A fingertip works a toy's slide switch through this part, from under the belly. Heights count from the inner face of the belly wall, which is 1.7 mm thick and lies 3.5 mm above the floor outside. The switch hangs above it, its underside at 6.2 mm, with a knob 3 mm square that reaches down to 1.2 mm and travels 3 mm. The wall has an opening 8 mm long, in the direction of travel, and 4 mm wide. The part must follow the knob, be easy to feel from outside and never fall out, and it must not touch the floor. The toy needs one, 100,000 a year.

Nothing needs to fasten this part, because the knob and the wall can trap it. A block 5.4 mm square lies inside. The opening is only 4 mm wide, so the block overlaps it by 0.7 mm on each side and cannot drop through. Above, a socket 3.2 mm square and almost 2 mm deep fits over the knob with 0.2 mm of play.

Under the socket 1.05 mm of plastic remains, which leaves 0.15 mm of lift between knob and wall, so the cap slides without binding.

The button is 4 mm long and 3.4 wide. Over the 3 mm travel it needs 7 of the opening's 8 mm, so the switch's own stops act first. It stands about 1 mm out of the belly, enough to feel, and stays at least 2.3 mm off the floor.

ABS moulds this small block crisply, with the socket formed by the core.

The model, in build123d:

```python
"""Switch cap. A socket for the switch's knob, and a button that stands out under the belly. It is trapped between the knob and the belly wall.
Here z counts from the floor outside; FLOOR is the inner face of the belly wall, 5.2 mm above it."""

from build123d import *

WALL = 1.7
BELLY = 3.5  # flat underside above the floor
FLOOR = BELLY + WALL
PLAY = 0.2
END_PLAY = 0.15
KNOB = 3
BUTTON = (4, 3.4)
CAP_Z, KNOB_Z = FLOOR + END_PLAY, FLOOR + 1.2

with BuildPart() as part:
    with BuildSketch(Plane.XY.offset(CAP_Z)):
        RectangleRounded(KNOB + 2.4, KNOB + 2.4, 0.5)
    extrude(amount=3)
    with BuildSketch(Plane.XY.offset(CAP_Z)):
        RectangleRounded(*BUTTON, 0.5)
    extrude(amount=-2.9)
    with BuildSketch(Plane.XY.offset(KNOB_Z)):
        Rectangle(KNOB + PLAY, KNOB + PLAY)
    extrude(amount=3, mode=Mode.SUBTRACT)

result = part.part
```
